One sheet of the wound stator of a two-phase stepper motor with 0.9° steps. Positions are from the motor axis.
- 31 of these and one closing sheet make a stack of 11.2 mm, which must hold together before winding.
- Inside turns a rotor of 24.88 mm with 100 teeth, 0.06 mm clear all round. The bore is honed after stacking.
- Eight equal coils, alternately phase A and B; successive coils of one phase are wound in opposite senses. Each is needle wound in place, builds up 1.85 mm over 0.7 mm of liner and play, and is 3.4 mm long radially.
- Four M3 tie screws on a 31 mm square.
- The outline stays within 42 mm square.
- The field alternates at up to 1 kHz.
- Strip thickness varies across its width, but the stack must stay square.
- 3.1 million a year.

At 1 kHz thin silicon steel keeps eddy losses down, so the sheet is 0.35 mm M270-35A from a progressive die.

Each of the eight poles has a 3.2 mm neck and a shoe with ten teeth at 3.6° pitch. Poles 90° apart would otherwise meet the rotor teeth alike, and their opposed windings would cancel. The tooth groups are shifted by −1.35, −0.45, +0.45 and +1.35°, twice round. The slots leave about 3.5 mm between neighbouring coils, and their openings are about 1.8 mm at the narrowest for the needle.

The tooth pattern repeats after half a turn, so every other sheet can be turned round to even out the strip. Eight half-sheared dimples, 0.2 mm high, lock the stack. Four are 1.24 mm across and press into the 1.20 mm ones of the next sheet. A notch in one edge shows which way a sheet lies. The corners are cut 7.5 mm, which leaves about 0.8 mm outside the 3.4 mm screw holes.

The bore is punched at 24.95 mm and honed to 25 mm in the stack. Punched at 25 mm, it would have no stock to hone, and taking 0.025 mm off all round would widen the air gap from 0.06 to 0.085 mm. The grooves between the teeth are 0.425 mm deep as punched, and 0.4 mm after honing. The closing sheet is honed with the rest, so its designer is asked to punch its bore at 24.95 mm too.

CAD program (CadQuery, mm):

```python
"""Stator lamination."""

from math import cos, radians, sin
import cadquery as cq

FRAME = 42
HOLE_SQUARE = 31
SHEET = 0.35
STACK_CORNER, STACK_CORNER_R = 7.5, 3
MARK_W, MARK_DEPTH, MARK_Y = 1.4, 0.5, 7.8  # the notch that shows which way a sheet lies
TIE_HOLE_D = 3.4
DIMPLE_D, DIMPLE_H, DIMPLE_GRIP = 1.2, 0.2, 0.04  # interlocks between the sheets
STATOR_DIMPLE = (11.3, 18.6)
POLES, POLE_TEETH, ROTOR_TEETH = 8, 10, 100
POLE_PITCH, TOOTH_PITCH = 360 / POLES, 360 / ROTOR_TEETH
STEP = TOOTH_PITCH / 4  # 0.9 degree
BORE_D, HONING = 25, 0.05  # the bore as honed in the stack, and what honing adds to its diameter
TOOTH_DEPTH, STATOR_GROOVE_W = 0.4, 0.4
NECK_W, SHOE_BACK, YOKE, SLOT_OPENING, SLOT_R = 3.2, 13.6, 18.7, 1.9, 0.2  # shoe and yoke from the axis


def polar(r, angle):
    return r * cos(radians(angle)), r * sin(radians(angle))


def turned(point, angle):
    (x, y), (c, s) = point, polar(1, angle)
    return x * c - y * s, x * s + y * c


def neck_root():
    """How far from the axis the side of a pole's neck meets the back of its shoe."""
    half = radians(POLE_PITCH / 2)
    return (SHOE_BACK - NECK_W / 2 * sin(half)) / cos(half)


def slot_corners():
    """The five corners of the winding slot that lies on +x."""
    side = [turned((r, NECK_W / 2), -POLE_PITCH / 2) for r in (neck_root(), YOKE)]
    return [*side, (YOKE / cos(radians(POLE_PITCH / 2)), 0), *[(x, -y) for x, y in side[::-1]]]


def teeth_middle(pole):
    """The teeth of each pole stand a quarter pitch from those of the last, so poles of one phase are half a pitch apart."""
    return pole * POLE_PITCH + (pole % 4 - 1.5) * STEP


def slot_outline(pole):
    """The slot after this pole, with its opening between the outer teeth of two shoes."""
    middle, edge = (pole + 0.5) * POLE_PITCH, (POLE_TEETH / 2 - 0.25) * TOOTH_PITCH
    first, last = teeth_middle(pole) + edge, teeth_middle(pole + 1) - edge
    inner, root = BORE_D / 2 - 1, BORE_D / 2 + TOOTH_DEPTH
    room = [(SHOE_BACK, -SLOT_OPENING / 2), *slot_corners(), (SHOE_BACK, SLOT_OPENING / 2)]
    return [polar(inner, first), polar(root, first), *[turned(p, middle) for p in room], polar(root, last), polar(inner, last)]


def winding_slot(pole):
    slot = cq.Workplane("XY").polyline(slot_outline(pole)).close().extrude(SHEET)
    return slot.edges("|Z").sort(lambda e: e.Center().Length)[-5:].fillet(SLOT_R)


def interlocks(places):
    """Place and diameter of each dimple. A large one lies opposite a small one, and is pressed into it in the next sheet, which is turned half round."""
    return [*[(p, DIMPLE_D + DIMPLE_GRIP) for p in places], *[(turned(p, 180), DIMPLE_D) for p in places]]


def stator_dimples():
    a, b = STATOR_DIMPLE
    return interlocks([(b, a), (-b, a), (-a, -b), (a, -b)])


mark = (
    cq.Workplane("XY")
    .moveTo(-FRAME / 2, MARK_Y)
    .rect(2 * MARK_DEPTH, MARK_W)
    .extrude(SHEET)
    .edges("|Z")
    .fillet(SLOT_R)
)

sheet = (
    cq.Workplane("XY")
    .rect(FRAME, FRAME)
    .extrude(SHEET)
    .edges("|Z")
    .chamfer(STACK_CORNER)
    .edges("|Z")
    .fillet(STACK_CORNER_R)
    .cut(mark)
    .rarray(HOLE_SQUARE, HOLE_SQUARE, 2, 2)
    .circle(TIE_HOLE_D / 2)
    .cutBlind(SHEET)
    .moveTo(0, 0)
    .circle((BORE_D - HONING) / 2)  # as punched
    .cutBlind(SHEET)
)

for pole in range(POLES):
    first_groove = teeth_middle(pole) + (1 - POLE_TEETH / 2) * TOOTH_PITCH
    grooves = (
        cq.Workplane("XY")
        .polarArray(BORE_D / 2, first_groove, TOOTH_PITCH, POLE_TEETH - 1, fill=False)
        .rect(2 * TOOTH_DEPTH, STATOR_GROOVE_W)
        .extrude(SHEET)
    )
    sheet = sheet.cut(winding_slot(pole)).cut(grooves)

for place, d in stator_dimples():
    hollow = cq.Workplane("XY").moveTo(*place).circle(d / 2).extrude(DIMPLE_H)
    sheet = sheet.cut(hollow).union(hollow.translate((0, 0, SHEET)))

result = sheet
```
